All cables of a robot enter through a flat plate, 5 mm thick, that closes a cast aluminium box. Design the seal between plate and box.

Measured from the centre of the box's mouth, x across and y up:
- The rim is 220 × 158 mm outside with corners of 18 mm radius, and its wall is 6 mm thick.
- Ten M5 screws pass through: four at (±98, ±67), four at (±33, ±72) and two at (±103, 0).
- The corner screws stand in bosses about 16 mm across, the others in bosses about 12 mm across. The bosses are flush with the rim.
- The closed joint is 1.2 mm thick.

The box must keep out splashes to IP54, also after the plate has been off for service. Sockets and wiring fill the middle of the mouth. 300 are needed a year.

A plain 6 mm frame can't work here, since the screws stand inside the wall. The window therefore follows the rim at 6 mm and swells round each screw, with a radius of 9 mm at the corners and 7 mm elsewhere. Each lobe covers its boss with about 1 mm to spare. Round the 5.5 mm holes at least 4.25 mm of rubber remains, so nothing tears when the gasket is lifted off.

A wider straight frame would also take in the screws, but it would use up room that the sockets need.

The material is nitrile sheet, 1.5 mm thick, which the screws squeeze by a fifth. A steel-rule die cuts the outline, window and ten holes together, so the lobed window takes no extra work.

CAD program (build123d, mm):

```python
"""Connector plate gasket."""

import math
from typing import NamedTuple
from build123d import *

GASKET_SHEET, GASKET = 1.5, 1.2  # as cut, as squeezed
BOX_REAR = -392
BOX_HALF = 110
BOX_LOW = 29
BOX_HIGH = 187
LID = 5
BOX_MID = (BOX_LOW + BOX_HIGH) / 2
X, Y, Z = Vector(1, 0, 0), Vector(0, 1, 0), Vector(0, 0, 1)


def facing(way, x=0.0, y=0.0, z=0.0):
    """The plane through a point that looks along way."""
    return Plane((x, y, z), Y if abs(way.X) > 0.99 else X - way * way.X, way)


def polar(r, angle):
    return r * math.cos(math.radians(angle)), r * math.sin(math.radians(angle))


def corners(a, b, u=0.0, v=0.0):
    return [(u + i * a, v + j * b) for i, j in ((1, 1), (-1, 1), (-1, -1), (1, -1))]


def hull(circles, grow=0.0, on=Plane.XY):
    """A taut outline round circles (u, v, r), anticlockwise; a negative radius hollows it."""
    circles = [(u, v, r + grow) for u, v, r in circles]
    if len(circles) == 1:
        return Wire.make_circle(circles[0][2], Plane(on.location * Pos(*circles[0][:2])))
    leave = [math.degrees(math.atan2(b[1] - a[1], b[0] - a[0]) - math.acos((a[2] - b[2]) / math.dist(a[:2], b[:2]))) for a, b in zip(circles, circles[1:] + circles[:1])]
    spot = lambda c, angle: on.from_local_coords(Vector(*c[:2]) + Vector(*polar(c[2], angle)))
    edges = []
    for k, c in enumerate(circles):
        sweep = (leave[k] - leave[k - 1]) % 360 - (360 if c[2] < 0 else 0)
        edges.append(Edge.make_three_point_arc(*(spot(c, leave[k - 1] + f * sweep) for f in (0, 0.5, 1))))
        edges.append(Edge.make_line(spot(c, leave[k]), spot(circles[(k + 1) % len(circles)], leave[k])))
    return Wire(edges)


def oblong(a, b, r, u=0.0, v=0.0):
    """The circles of a rectangle with round corners, a and b to each side."""
    return [(*p, r) for p in corners(a - r, b - r, u, v)]


def broken(profile):
    """The corners of a half section (r, z); a third number chamfers that corner."""
    out = []
    for before, p, after in zip(profile[-1:] + profile[:-1], profile, profile[1:] + profile[:1]):
        toward = lambda q: tuple(a + (b - a) * p[2] / math.dist(p[:2], q[:2]) for a, b in zip(p[:2], q[:2]))
        out += [toward(before), toward(after)] if len(p) > 2 else [tuple(p)]
    return out


def half_section(profile):
    return Face(Wire.make_polygon([(r, 0, z) for r, z in broken(profile)]))


def turned(profile, on=Plane.XY, angle=360):
    return Solid.revolve(half_section(profile), angle, Axis.Z).moved(on.location)


PITCHES = {3: 0.5, 4: 0.7, 5: 0.8, 6: 1, 8: 1.25, 10: 1.5, 12: 1.75, 16: 2}
TAP_DRILLS = {3: 2.5, 4: 3.3, 5: 4.2, 6: 5, 8: 6.8, 10: 8.5, 12: 10.2, 16: 14}
CLEARANCES = {3: 3.4, 4: 4.5, 5: 5.5, 6: 6.6, 8: 9, 10: 11, 12: 13.5, 16: 17.5}
COUNTERBORES = {3: 6.5, 4: 8, 5: 10, 6: 11, 8: 15, 10: 18, 12: 20, 16: 26}
DRILL_POINT, JIG_POINT = (math.tan(math.radians(90 - angle / 2)) for angle in (140, 118))


class Hole(NamedTuple):
    """Round cuts into a face. kind: drill, flat (counterbore), ream, jig ream (to the drill's point), tap, bore or line (fine-bored in line with another); over: how far the cut starts above the face."""
    kind: str
    on: Plane
    spots: list
    d: float
    depth: float
    over: float = 0.0
    lead: float = 0.0
    through: bool = False
    fine: float = 0.0

    @property
    def pitch(self):
        return self.fine or PITCHES[self.d]

    @property
    def drilled(self):
        """Size and depth of the hole under a tap or reamer."""
        if self.kind == "tap":
            return self.d - self.fine if self.fine else TAP_DRILLS[self.d], self.depth + (0 if self.through else 2 * self.pitch)
        return self.d - 0.2 * ("ream" in self.kind), self.depth + 1.5 * (self.kind == "ream" and not self.through)

    def solids(self):
        r, (core, deep) = self.d / 2, self.drilled
        steps = [(r + self.lead, self.over + 0.5), *([(r + self.lead, 0), (r, -self.lead)] if self.lead else []), (r, -self.depth)]
        if deep > self.depth:
            steps += [(core / 2, -self.depth), (core / 2, -deep)]
        point = 0 if self.kind in ("flat", "bore", "line") else core / 2 * (JIG_POINT if self.kind == "jig ream" else DRILL_POINT)
        one = turned([(0, steps[0][1]), *steps, (0, -deep - point)])
        return [one.moved(self.on.location * Pos(*p)) for p in self.spots]


class Screws(NamedTuple):
    """Screws whose heads bear on a plane; grip is what they pass before their thread bites."""
    on: Plane
    spots: list
    m: int
    length: int
    grip: float
    head: str = "ISO4762"

    @property
    def name(self):
        return f"{self.head} M{self.m}x{self.length}"

    @property
    def points(self):
        return [self.on.from_local_coords(p) for p in self.spots]

    def places(self, frame=Pos()):
        return [frame * self.on.location * Pos(*p) for p in self.spots]

    def within(self, place):
        """The same screws, seen from a piece that stands at place."""
        return self._replace(on=Plane(place.inverse() * self.on.location))

    def clear(self, back=False):
        on = self.on.offset(-self.grip).reverse() if back else self.on
        spots = [tuple(on.to_local_coords(p))[:2] for p in self.points]
        return Hole("drill", on, spots, CLEARANCES[self.m], self.grip + 1, through=True)

    def sunk(self, over, d=None):
        return Hole("flat", self.on, self.spots, d or COUNTERBORES[self.m], 0, over)

    def tapped(self, through=0):
        return Hole("tap", self.on.offset(-self.grip), self.spots, self.m, through or self.length - self.grip + 2 * PITCHES[self.m], through=bool(through))


AT_LID = facing(-X, BOX_REAR - GASKET, 0, BOX_MID).location
LID_CORNERS, LID_SIDES = corners(98, 67), [*corners(33, 72), (103, 0), (-103, 0)]
LID_SCREWS = Screws(Plane(AT_LID).offset(LID), LID_CORNERS + LID_SIDES, 5, 20, LID + GASKET)


def sheet(outline, thickness, windows=(), holes=(), taps=()):
    """holes and taps: (spots, diameter)."""
    with BuildPart() as part:
        extrude(Face(hull(outline), [hull(w) for w in windows]), thickness, dir=Z)
        for spots, d in (*holes, *taps):
            with Locations(*spots):
                Cylinder(d / 2, 4 * thickness, mode=Mode.SUBTRACT)
    return part.part


def spots_of(screws, place):
    return [tuple((place.inverse() * Pos(p)).position)[:2] for p in screws.points]


def passing(screws, place):
    return spots_of(screws, place), CLEARANCES[screws.m]


LID_OUTLINE = oblong(BOX_HALF, (BOX_HIGH - BOX_LOW) / 2, 18)
LID_GASKET_QUARTER = [(LID_SIDES[4][0], 0, -7), (103, 14, 1), (103, 52, 1), (*LID_CORNERS[0], -9), (83, 72, 1), (47, 72, 1), (*LID_SIDES[0], -7), (19, 72, 1)]  # its window goes round the screws
LID_GASKET = dict(outline=LID_OUTLINE, thickness=GASKET_SHEET, holes=[passing(LID_SCREWS, AT_LID)],
                  windows=[[(s * u, s * v, r) for s in (1, -1) for u, v, r in (*LID_GASKET_QUARTER, *((-u, v, r) for u, v, r in LID_GASKET_QUARTER[:0:-1]))]])

result = sheet(**LID_GASKET)
```
